This part closes the right wheel's gear case on a robot vacuum. The case is also the suspension arm. Datum: pivot axis at the motor's face; x toward the axle, y up, z outboard.

- Case rim at z 9, rounded about (0, ±8.5) R5.24, (15, 0) R15.84 and (52, 0) R18.84. Screws of 2.2 mm at (23, ±15.5) and (72.8, 0).
- Support 2 mm gear pins at x 15, ending at z 14, and at x 31.2, ending at z 16.
- Guide the 4 mm steel axle end at x 52, z 13.8 to 16.5: 15 N running, 30 N at a stall, 90 rpm. Gears reach z 13.9.
- The housing wall starts at z 17, with a 6.25 mm pivot bearing on the datum axis and a slot at x 40 that limits the swing; stop load 14 N.
- A spring hook of 0.8 mm wire pulls 9 N toward +x at (0, 25), z 10.5.
- A switch lever on the housing must be worked as the arm drops by 18°. With the arm up, it slants from its hinge at (5.2, 18.4) to its tip at (0.8, 30.6), z 0.4 to 4.
- 100,000 a year.

Cover, bearing, pivot, stop, spring lug and switch trip all belong to the same moving arm, so one moulding does all six jobs. The axle end decides the material. Acetal runs on steel without a bush, and 30 N on about 4 x 2.2 mm is 3.4 MPa, at only 0.02 m/s.

The shell's roof is 1.8 mm thick and starts at z 14.2, just clear of the gears; its side walls are 1.64 mm. Local bosses rise to about z 16.8 where the second pin and the axle need depth. The 6 mm pivot stub is cored 3 mm from inside to avoid a thick lump.

The stop is a 4 mm peg. With 14 N about 2 mm from its root it sees 4.5 MPa. A 3 mm thick lug carries the spring in a 2.5 mm hole, and a 3 mm peg reaches back from it to z 0.4, across the whole switch lever. Everything draws along z, without slides. The screw bosses at (23, ±15.5) stand partly inside the shell, and with one taper over their whole height they would widen there toward the open rim, by 0.09 mm a side, and catch the core. So their inner halves taper the other way, from 6.8 mm at z 14.2 to 6.6 mm at z 9.

The part in CadQuery (millimetres):

```python
"""Right gear cover."""

import math
import cadquery as cq

THIN = 1.8
DRAFT = 1.0
RIB_DRAFT = 0.5
BIG = 2.9
SMALL = 2.2
CLEAR = {BIG: 3.3, SMALL: 2.5}
CASE_X = 123.5
STAGES = [(0.5, 10, 50), (0.6, 12, 42), (0.8, 12, 40)]  # module, pinion, wheel
SHAFTS = [sum(m * (a + b) / 2 for m, a, b in STAGES[:k]) for k in (1, 2, 3)]
ARM = SHAFTS[-1]
LEVELS = [(2.2, 5.2), (5.6, 8.9), (9.4, 13.8)]          # the three wheels, along z
CASE_SPLIT = 9
CASE_W = 16
STUB_D = 6
CASE_SCREWS = [(23, 15.5), (23, -15.5), (ARM + 20.8, 0)]
STOP_AT, STOP_D, LUG, LUG_T, LUG_R = 40, 4, 25, 3, 3.5
HOUSING_X = (103.5, 142.5)
HOUSING_WALL = 2
TRIP_AT, TRIP_D = (-5, 26.5), 3                         # this peg works the wheel-drop switch in the last 2 to 4 mm of the drop
AXLE_TIP_D = 4
PIN_D = 2
MOTOR_SCREWS = [(0, 8.5), (0, -8.5)]


def lean(height, draft=DRAFT):
    return height * math.tan(math.radians(draft))


def hull(z, *circles):
    """The outline, at height z, round circles (x, y, r) that are listed counter-clockwise."""
    pairs = list(zip(circles, circles[1:] + circles[:1]))
    ways = [math.atan2(b[1] - a[1], b[0] - a[0]) - math.acos((a[2] - b[2]) / math.dist(a[:2], b[:2])) for a, b in pairs]
    on = lambda c, way: (c[0] + c[2] * math.cos(way), c[1] + c[2] * math.sin(way))
    sketch = cq.Workplane("XY", origin=(0, 0, z)).moveTo(*on(circles[0], ways[-1]))
    for k, (a, b) in enumerate(pairs):
        middle = ways[k - 1] + (ways[k] - ways[k - 1]) % math.tau / 2
        sketch = sketch.threePointArc(on(a, middle), on(a, ways[k])).lineTo(*on(b, ways[k]))
    return sketch.close()


def pin(d, z0, z1, draft=0):
    """A round pad about the z axis, from z0 up or down to z1; it narrows on the way by the draft."""
    height, start, way = abs(z1 - z0), cq.Vector(0, 0, z0), cq.Vector(0, 0, math.copysign(1, z1 - z0))
    if draft:
        return cq.Solid.makeCone(d / 2, d / 2 - lean(height, draft), height, start, way)
    return cq.Solid.makeCylinder(d / 2, height, start, way)


def at_each(points, solid):
    return cq.Workplane("XY").pushPoints(points).eachpoint(solid)


def holes(points, d, z0, z1, draft=0):
    return at_each(points, pin(d, z0, z1, draft))


def case_outline(inset, z):
    (_, v), r = MOTOR_SCREWS[0], 5.4 - inset
    return hull(z, (0, -v, r), (SHAFTS[0], 0, 16 - inset), (ARM, 0, 19 - inset), (SHAFTS[0], 0, 16 - inset), (0, v, r))


def case_pad(inset, z0, z1):
    """The case outline at z0, drafted up to z1."""
    ends = [case_outline(inset, z0).val(), case_outline(inset + lean(z1 - z0), z1).val()]
    return cq.Workplane(obj=cq.Solid.makeLoft(ends, True))


first, second = [(u, 0) for u in SHAFTS[:2]]
roof, wall_z = CASE_W - THIN, HOUSING_X[1] - HOUSING_WALL - CASE_X

lug = hull(CASE_SPLIT, (0, LUG, LUG_R), (*TRIP_AT, TRIP_D / 2 + 0.7), (2, 10, 6)).extrude(LUG_T)
stub = (
    cq.Workplane("XY", origin=(0, 0, CASE_W))
    .circle(4.6)
    .extrude(wall_z - 0.2 - CASE_W)
    .faces(">Z")
    .workplane()
    .circle(STUB_D / 2)
    .extrude(2.3)
    .faces(">Z")
    .edges()
    .chamfer(0.3)
)

cover = (
    case_pad(lean(CASE_SPLIT), CASE_SPLIT, CASE_W)
    .union(lug)
    .union(at_each(CASE_SCREWS, pin(7, CASE_SPLIT, CASE_W, DRAFT)))
    .cut(case_pad(THIN, CASE_SPLIT, roof))
    .union(at_each(CASE_SCREWS[:2], pin(6.8, roof, CASE_SPLIT, DRAFT)))  # inside the shell, these two narrow toward the rim and leave the core
    .cut(holes(CASE_SCREWS, 4.7, CASE_W, CASE_SPLIT + 2, DRAFT))
    .cut(holes([*CASE_SCREWS, (0, LUG)], CLEAR[SMALL], CASE_SPLIT, CASE_W))
    .union(at_each([first], pin(5, roof, LEVELS[2][0] - 0.1, DRAFT)))
    .union(at_each([second], pin(4.8, LEVELS[2][1] + 0.2, wall_z - 0.2)))
    .union(at_each([(ARM, 0)], pin(AXLE_TIP_D + 4, LEVELS[2][1] + 0.2, wall_z - 0.3)))
    .cut(holes([first], PIN_D + 0.04, CASE_SPLIT, 14.05))
    .cut(holes([second], PIN_D + 0.04, CASE_SPLIT, 16.05))
    .cut(holes([(ARM, 0)], AXLE_TIP_D + 0.15, CASE_SPLIT, wall_z))
    .union(stub)
    .union(at_each([(STOP_AT, 0)], pin(STOP_D, CASE_W, wall_z + 2.1)))
    .union(at_each([TRIP_AT], pin(TRIP_D + 2 * lean(CASE_SPLIT - 4, RIB_DRAFT), CASE_SPLIT, 0.4, RIB_DRAFT)))
    .cut(holes([(0, 0)], STUB_D - 3, roof, wall_z + 0.6, DRAFT))
)

result = cover
```
